Design the rotor that moves three gripping fingers alike. Angles and radii are about its own axis; heights are from the underside of the arm's floor.

- It turns on a tapered post, 2.89 mm thick at z 8.6, narrowing by 0.5° a side to its flat top at z 14. A cover lies at z 15.4.
- Three finger carriers lie below, with tops at z 8.4. Each has a 2.4 mm pin at radius 6, at 25°, 145° and 265°, up to z 11.4.
- A lever's 2.4 mm pin, at radius 21 and 191.3°, up to z 11.4, turns it by 9.5°. It pushes with 1.5 N, or 3.5 N if a finger jams.
- All pins also move a little toward or away from the axis.
- Without a disc, the rotor must stop after 3.4° more, against a 3 mm post 14 mm out along the lever pin's radius and 5.65 mm to its side.
- Runs dry, on a post of glass-filled PBT and pins of acetal. 3,000 a year.

Since one body turns all three carriers, they cannot get out of step. I mould it in acetal, which slides dry on its post. On the pins acetal meets acetal, which wears faster than an unlike pair. But each finger pin carries only 1.5 × 21 / (3 × 6) = 1.75 N and slides less than a millimetre a stroke, so I accept it.

The body is a disc 16 mm across and 2.8 mm thick, with a tail 6.6 mm wide toward the lever. Four radial slots, 2.52 mm wide, take the pins with 0.12 mm of play. They are open at their outer ends, so the pins can shift in and out, and the part drops on from above.

The tail's width sets the stop: its edge lies 3.3 mm from its middle line, which leaves 0.84 mm to the post. At 14 mm out that is 3.4°.

A hub rises to z 15.2, and its tapered bore is closed at z 14. The part thus hangs on the post's flat top, with its underside at 8.6, 0.2 mm clear of the carriers. The cover, 0.2 mm above the hub, keeps it from lifting off.

The model, in CadQuery:

```python
"""Grip spider. Hangs on the tapered post and turns all three finger carriers alike; the lever's pin works in its tail."""

import math
import cadquery as cq

REACH = 105
NOSE_H = 17
ARM_T = 2
PIVOT_ANGLES = (25, 145, 265)
PIN_R = 6
PIN_D = 2.4
PLATE_T = 2.8
SPIDER_Z = 8.6
LEVER_AT = (35, -14)
TAIL_R = 21

TAIL_ANGLE = math.degrees(math.atan2(LEVER_AT[1], LEVER_AT[0] - REACH))

COVER_T, POST_D, POST_PLAY, HUB_D, TAIL_W = 1.6, 3, 0.12, 5.2, 6.6
POST_TOP = 14
PIVOT_TOP = NOSE_H - COVER_T - 0.2

top, half = SPIDER_Z + PLATE_T, (PIN_D + POST_PLAY) / 2

plate = cq.Workplane("XY", origin=(0, 0, SPIDER_Z)).circle(PIN_R + 2).extrude(PLATE_T)
tail = (
    cq.Workplane("XY", origin=(0, 0, SPIDER_Z))
    .box(TAIL_R + 2.5, TAIL_W, PLATE_T, centered=(False, True, False))
    .edges("|Z")
    .fillet(1)
    .rotate((0, 0, 0), (0, 0, 1), TAIL_ANGLE)
)
hub = cq.Workplane("XY", origin=(0, 0, top)).circle(HUB_D / 2).extrude(PIVOT_TOP - top, taper=0.5)
spider = plate.union(tail).union(hub)

for r, angle in [*[(PIN_R, a) for a in PIVOT_ANGLES], (TAIL_R, TAIL_ANGLE)]:
    slot = (
        cq.Workplane("XY", origin=(0, 0, SPIDER_Z))
        .center(r + 1.7, 0)
        .slot2D(4.6 + 2 * half, 2 * half)
        .extrude(PLATE_T)
        .rotate((0, 0, 0), (0, 0, 1), angle)
    )
    spider = spider.cut(slot)

bore_d = POST_D + POST_PLAY - 2 * (SPIDER_Z - ARM_T) * math.tan(math.radians(0.5))
bore = cq.Workplane("XY", origin=(0, 0, SPIDER_Z)).circle(bore_d / 2).extrude(POST_TOP - SPIDER_Z, taper=0.5)

result = spider.cut(bore)
```
